Stacked 48 mm long, these sheets form the stator core of an eight-pole, 1 kW servo motor turning at 2,500 rpm. The rotor inside is 70.8 mm in diameter and sends 0.84 mWb through each pole. Thirty-six equal coils of 14 turns, in 1.0 mm wire, go in by hand from the bore; each slot holds two coil sides of 21.6 mm² and a 0.25 mm film lining. Outside, the core is shrunk into a 116 mm aluminium bore, and a fixture has to set its angle there within 1°. The stack is welded along its outside. There is money for one press tool, which must also yield the rotor's sheets, 65 mm across. With 96 sheets to a motor, that makes 1,920,000 a year.

Flux alternates at 2,500/60 x 4 = 167 Hz, so 0.5 mm M400-50A is thin enough, and at this number it can only be stamped. The bore is 72 mm: it leaves a 0.6 mm air gap and lets the 65 mm rotor sheet drop out of the same strip.

Two coil sides to a slot and 36 coils mean 36 slots. The teeth have parallel sides, 3.3 mm wide, so flux density stays even along them: 0.84 mWb over 4.5 teeth averages 1.2 T. The yoke behind the slots is 7.1 mm deep and carries half the pole's flux at 1.24 T. Slot mouths are 2 mm wide, which passes the 1.0 mm wire.

The outside is 116.1 mm, for 0.1 mm of shrink. Six notches take the welds and a seventh sets the angle. All lie behind teeth, where the yoke has iron to spare.

CAD program (build123d, mm):

```python
"""Stator lamination."""

from math import cos, radians, sin, tan
from build123d import *

DRAFT = 1
SHEET = 0.5
STATOR_D = 116.1
STATOR_BORE = 72
SLOTS, TOOTH_W, SLOT_MOUTH, SLOT_FROM, SLOT_TO = 36, 3.3, 2, 37.2, 48.4
SLOT_PITCH = 360 / SLOTS
NOTCH_D, NOTCH_ANGLES = 3, [SLOT_PITCH / 2 + angle for angle in (*range(0, 360, 60), 90)]


def polar(r, angle):
    return r * cos(radians(angle)), r * sin(radians(angle))


def lean(height, draft=DRAFT):
    """How far a drafted wall of that height leans."""
    return height * tan(radians(draft))


def slot_half_width(x, inset=0.0):
    """Half the width of a stator slot at radius x, between teeth with parallel sides."""
    return lean(x, SLOT_PITCH / 2) - (TOOTH_W / 2 + inset) / cos(radians(SLOT_PITCH / 2))


def slot_end_radius(inset=0.0):
    return SLOT_TO * sin(radians(SLOT_PITCH / 2)) - TOOTH_W / 2 - inset


def slot_sketch(start, inset=0.0):
    """The slot on +x, from radius start to its round end, inset from the iron."""
    radius = slot_end_radius(inset)
    x, y = polar(radius, 90 + SLOT_PITCH / 2)
    with BuildSketch() as slot:
        with BuildLine():
            Polyline((SLOT_TO + x, y), (start, slot_half_width(start, inset)), (start, -slot_half_width(start, inset)), (SLOT_TO + x, -y))
            ThreePointArc((SLOT_TO + x, -y), (SLOT_TO + radius, 0), (SLOT_TO + x, y))
        make_face()
    return slot.sketch


slot = slot_sketch(SLOT_FROM)
with BuildPart() as lamination:
    with BuildSketch():
        Circle(STATOR_D / 2)
        Circle(STATOR_BORE / 2, mode=Mode.SUBTRACT)
        with PolarLocations(0, SLOTS):
            add(slot, mode=Mode.SUBTRACT)
        with PolarLocations(SLOT_FROM - 1, SLOTS):
            Rectangle(3, SLOT_MOUTH, mode=Mode.SUBTRACT)
        with Locations(*[polar(STATOR_D / 2, angle) for angle in NOTCH_ANGLES]):
            Circle(NOTCH_D / 2, mode=Mode.SUBTRACT)
    extrude(amount=SHEET)

result = lamination.part
```
